Inside a collet chuck, a cutter's shank rests on this adjustable stop, so that the next cutter stands out equally far. Positions are ahead of the ledge that ends its thread bore.
- Thread in the chuck: M22 x 1.5, from 3.2 to 34.5 mm; entry from the front through a 23.8 mm bore.
- Collet: its tail comes back to 36 mm. Collets of 8 mm bore and more must let the stop in, smaller ones into the counterbore behind their bore.
- Shanks of 6 to 20 mm, with ends anywhere from 28 to 43 mm.
- Turned by a 4 mm hexagon key from the front, or from the rear through a 14 mm bore with the cutter in place.
- Held against turning by a nylon pellet, 3 mm across and 4 mm long, pressed in from the side. Its outer end must stand 10.85 mm from the axis.
- Coolant at 20 bar flows through.
- Yearly need: 20,000.

To meet a shank at 43 mm while staying behind the collet's tail, the stop needs a slim front. A 7.5 mm spigot, 12 mm long, enters an 8 mm collet and keeps the threaded shoulder at 31 mm, 5 mm clear of the tail. In a smaller collet it goes up to 7 mm into the counterbore, which must be wider than 7.5 mm; a 6 mm shank still rests on the rim around the hexagon, which is 4.7 mm across its corners. The threaded length is 14 mm. From the ledge to flush with the thread's mouth, the face covers 26 to 46.5 mm.

One 4.1 mm hexagon runs right through the spigot, for the key from both ends and for coolant. A plain shank resting on it stops the coolant. Behind it a 5 mm bore, with a countersink 8 mm wide, guides the key in from the rear.

The pellet's hole is 2.9 mm, for a press fit, with a flat floor 6.85 mm from the axis. Its countersink reaches below the thread's root, so no burr stands in the thread.

At this volume the stepped shape suits cold heading in 23MnB4, with a rolled thread, then hardening.

The part in build123d (millimetres):

```python
"""Backstop screw. z = 0 is its rear face, which meets the chuck's ledge when screwed right in; +z points to the cutter."""

from build123d import *

STOP_D, STOP_L, STOP_CHAMFER = 22, 14, 1.2  # M22 x 1.5
SPIGOT_D, SPIGOT_L = 7.5, 12  # enters a collet of 8 mm or more, or the counterbore of a smaller one
SPIGOT_ROOT, SPIGOT_CHAMFER = 1, 0.3
STOP_FACE = STOP_L + SPIGOT_L
HEX_AF = 4.1  # right through the spigot, for a 4 mm key from either end and for the coolant
STOP_BORE, KEY_LEAD = 5, 1.5  # the key's way in from the rear, and its countersink
PELLET_HOLE, PELLET_SINK = 2.9, 5  # its flat-bottomed hole, countersunk to below the thread's root
PELLET_SEAT, PELLET_Z = 6.85, STOP_L / 2  # the chuck's thread crests bite 0.6 mm into the pellet's end


def corner(sketch, d, z):
    """The corner of a half section at diameter d and height z."""
    return sketch.vertices().sort_by_distance((d / 2, z))[:1]


with BuildPart() as backstop:
    # Thread, spigot and rear bore
    with BuildSketch(Plane.XZ) as half:
        Polygon((STOP_BORE / 2, 0), (STOP_D / 2, 0), (STOP_D / 2, STOP_L), (SPIGOT_D / 2, STOP_L),
                (SPIGOT_D / 2, STOP_FACE), (0, STOP_FACE), (0, STOP_L), (STOP_BORE / 2, STOP_L), align=None)
        chamfer(corner(half, STOP_D, 0) + corner(half, STOP_D, STOP_L), STOP_CHAMFER)
        chamfer(corner(half, SPIGOT_D, STOP_L), SPIGOT_ROOT)
        chamfer(corner(half, SPIGOT_D, STOP_FACE), SPIGOT_CHAMFER)
        chamfer(corner(half, STOP_BORE, 0), KEY_LEAD)
    revolve(axis=Axis.Z)
    # Hexagon
    with BuildSketch(Plane.XY.offset(STOP_L)):
        RegularPolygon(HEX_AF / 2, 6, major_radius=False)
    extrude(amount=SPIGOT_L, mode=Mode.SUBTRACT)
    # Seat of the pellet
    with Locations(Plane.YZ.offset(STOP_D / 2) * Location((0, PELLET_Z))):
        CounterSinkHole(PELLET_HOLE / 2, PELLET_SINK / 2, STOP_D / 2 - PELLET_SEAT, counter_sink_angle=90)

result = backstop.part
```
